A massage head's roller sits on a neck that comes out through a slot in the housing and floats up and down. Fingers and oil must not get in through the slot.

Datum: the neck's axis at its lowest, and the front face of the carrier that moves with it.

- Float: 20 mm up; end buffers let it sink 0.8 mm more.
- Neck: 38 mm across. Its flange is 56 across and 3 thick, with four screw heads 2.2 mm high.
- Slot: 40 mm wide with round ends, from 20 below the axis to 40 above.
- The housing's inner wall lies 9.5 mm ahead of the carrier at 46 mm above the axis, and 12 to 13.5 mm ahead from 20 above to 30 below.
- The housing's floor lies 41 mm down, its front corner rounded to 7.5 mm.
- Carrier threads: M3, 32 mm above the axis, 12 either side.

20 a year.

The slot must stay covered at both ends of the float, so the cover rides with the neck. It is a plate 64 mm wide that reaches 44 mm above the axis and 40 below. With the neck down it overlaps the slot's top by 4 mm; with the neck up its lower edge stands level with the slot's lower end.

The plate is 8 mm thick, which passes the wall's nearest point with 1.5 mm to spare. Below the axis the housing is roomier. There a chin adds 2 mm and closes more of the gap. The lower front edge is bevelled to clear the housing's rounded corner.

The plate alone stops fingers but not oil: the gap to the wall is still about 2 mm at the slot's top with the neck down, and over 4 mm at its lower end with the neck up, and oil that ran down the plate would drip off inside the housing. So the housing's designer is asked for a soft nitrile gaiter in front, tied round the neck 25 mm ahead of the wall and bonded to the housing all round the slot, with 21 mm of slack for the 20.8 mm of float and sink. Its opening is 40 mm wide and reaches from 28 mm below the lowest axis to 40 above, so that its rim, 6 mm wide, lies flat outside the shallow groove that runs on under the slot. It goes on with the roller off and the housing closed. As it spans the joint between the housing's halves, a new one is bonded on whenever they are parted. The plate stays behind the wall, and needs no change for it. The head still lacks this gaiter, and must get it before the plate is made: without it, oil gets in.

A recess at the back, 57 mm across and 5.6 deep, goes over the neck's flange and screw heads. The neck passes through a 38.8 mm hole.

Two sunk M3 screws hold it. Recess, chin and bevel come free when the part is sintered in PA12, which 20 a year favours over a mould.

The model, in CadQuery:

```python
"""Shutter. It rides with the neck close behind the housing's slot, and covers this over the float's whole travel; its chin narrows the gap under the neck.

x points up from the neck's axis, and z forward along it; the carrier's front face lies at z = 40.
"""

import cadquery as cq

CLEAR = {2.5: 2.9, 3: 3.4, 4: 4.5, 5: 5.5, 6: 6.6, 8: 9, 10: 11}
CARRIER = (88.9, 82.55, 40)
SHUTTER, SHUTTER_CHIN, SHUTTER_SCREWS = (-40, 44, 32, 8), 2, [(32, -12), (32, 12)]  # from, to, half width, thickness
NECK_D = 38
NECK_FLANGE = (56, 3)

low, high, half, t = SHUTTER
front = CARRIER[2] + t

plate = (
    cq.Workplane("XY", origin=((low + high) / 2, 0, CARRIER[2]))
    .box(high - low, 2 * half, t, centered=(True, True, False))
    .edges("|Z")
    .fillet(8)
)
chin = (
    cq.Workplane("XZ")
    .polyline([(low, front), (0, front), (-SHUTTER_CHIN, front + SHUTTER_CHIN), (low + SHUTTER_CHIN, front + SHUTTER_CHIN)])
    .close()
    .extrude(half - 8, both=True)
)
# A bevel clears the housing's lower corner while the end buffers give
bevel = (
    cq.Workplane("XZ", origin=(low, 0, front))
    .polyline([(0, -SHUTTER_CHIN), (2 * SHUTTER_CHIN, SHUTTER_CHIN), (0, SHUTTER_CHIN)])
    .close()
    .extrude(half, both=True)
)

shutter = (
    plate.union(chin)
    .cut(bevel)
    .faces("<Z")
    .workplane(origin=(0, 0, CARRIER[2]))
    .cboreHole(NECK_D + 0.8, NECK_FLANGE[0] + 1, NECK_FLANGE[1] + 2.6)
    .copyWorkplane(cq.Workplane("XY", origin=(0, 0, front)))
    .pushPoints(SHUTTER_SCREWS)
    .cboreHole(CLEAR[3], 6.4, 3)
)

result = shutter
```
